A front wheel of cast aluminium has a 58 mm bore through its centre, and the bearing nut behind it must be kept free of water and dirt. With the wheel boss's outer face as datum, the bore is free for 17 mm inward. The boss is 66 mm across. The spindle's end stands 5 mm proud of the face, and its nut has 24 mm flats. Nothing may stand more than 16 mm proud, where the tyre's side ends. The cover turns with the wheel, takes rain, stones and washing, and must come off for bearing work. 300 a year.

The cap is pressed in, so no screw shows or works loose. Its seat is 58.09 mm across, 0.09 mm over the bore, and grips for 7 mm behind a 1 mm lead-in. The wheel is aluminium, and so is the cap: both grow alike with heat and the grip stays.

A 64 mm flange stops it on the boss's face, 1 mm inside the boss's edge all round. Inside, a 52 mm hollow clears the nut, and its roof lies 6.5 mm above the face, 1.5 mm beyond the spindle's end. The roof is 3.5 mm thick, against stones. The whole stands 10 mm proud, well behind the tyre's side. With the wheel off, the cap can be pushed out from behind.

It is turned from 6061 bar in two chuckings and left bare. At 300 a year a drawing tool would have little to earn.

The model, in CadQuery:

```python
"""Hub cap, about the wheel's axis: z runs outward, and the boss's outer face is at z = 38."""

import cadquery as cq

HUB_PILOT = 58

BOSS_R = 33
BOSS_Z = 38
CAP_SECTION = [(26, 30), (HUB_PILOT / 2 - 0.6, 30), (HUB_PILOT / 2 + 0.045, 31), (HUB_PILOT / 2 + 0.045, BOSS_Z), (BOSS_R - 1, BOSS_Z), (BOSS_R - 1, 44), (28, 48), (0, 48), (0, 44.5), (26, 44.5)]

result = (
    cq.Workplane("XZ")
    .polyline(CAP_SECTION)
    .close()
    .revolve(360, (0, 0), (0, 1))
    .faces(">Z")
    .edges()
    .fillet(3)
)
```
